Equipment is clamped to a vehicle's deck by four of these, each turned by a gloved hand. Heights are from the deck: a fixed boss has a 56 mm flange up to 8 mm and an M42 x 2 male thread from 12 to 24, and in it sits a loose conical pin with a 36 mm collar from 24 to 28, a 28 mm neck above that, and a 42 mm sleeve starting at 33.5. The knob must draw the pin down with about 1 kN and stay captive under the sleeve when slack, in mud and hose water; 160 are needed a year.

The knob is a union nut: its thread runs on the boss and its top web presses on the pin's collar. A hand torque of 8 N m gives about 8/(0.2 × 0.042) = 950 N, close to what is asked.

It is turned from 6061-T6 bar, 77 mm across and 23 high, from 10 to 33 mm above the deck. That clears the flange by 2 mm and the sleeve by 0.5. The web is 5 mm thick with a 28.6 mm hole, so it passes the neck but not the collar or the sleeve.

Eight flutes of 10 mm radius, cut 6 deep on the mill, give a wet glove something to push on. At their deepest, 11 mm of wall remains round the 43 mm relief above the thread.

The model, in build123d:

```python
"""Hand knob."""

import math
from build123d import *

UNDER = (Align.CENTER, Align.CENTER, Align.MAX)
BOSS_H = 24
BOSS_THREAD = 42
KNOB_D = 77
KNOB_LOW = 10
KNOB_HIGH = 33
KNOB_LOBES = 8
PIN_COLLAR = 4
PIN_NECK = 28


def circle(d, angles):
    return [(d / 2 * math.cos(math.radians(a)), d / 2 * math.sin(math.radians(a))) for a in angles]


def spaced(count, first=0):
    return [first + k * 360 / count for k in range(count)]


def on_top(points, z):
    return [Pos(x, y, z) for x, y in points]


def drilled(places, d, depth):
    with Locations(*places):
        Cylinder(d / 2, depth, align=UNDER, mode=Mode.SUBTRACT)


def half_section(points):
    """Corners (r, z) of a round piece; (r, z, c) is chamfered by c, (r, z, -c) rounded."""
    with BuildSketch(Plane.XZ) as sketch:
        with BuildLine():
            Polyline(*[p[:2] for p in points], close=True)
        make_face()
        for r, z, size in (p for p in points if len(p) == 3):
            corner = sketch.vertices().sort_by_distance((r, z, 0))[0]
            chamfer(corner, size) if size > 0 else fillet(corner, -size)
    return sketch.sketch


KNOB_SECTION = [(BOSS_THREAD / 2, KNOB_LOW), (KNOB_D / 2, KNOB_LOW, 1.5), (KNOB_D / 2, KNOB_HIGH, 1.5), (PIN_NECK / 2 + 0.3, KNOB_HIGH), (PIN_NECK / 2 + 0.3, BOSS_H + PIN_COLLAR),
                (BOSS_THREAD / 2 + 0.5, BOSS_H + PIN_COLLAR), (BOSS_THREAD / 2 + 0.5, BOSS_H), (BOSS_THREAD / 2, BOSS_H)]
FLUTE_R, FLUTE_DEEP = 10, 6

with BuildPart() as knob:
    revolve(half_section(KNOB_SECTION), Axis.Z)
    drilled(on_top(circle(KNOB_D + 2 * (FLUTE_R - FLUTE_DEEP), spaced(KNOB_LOBES)), KNOB_HIGH), 2 * FLUTE_R, KNOB_HIGH)

result = knob.part
```
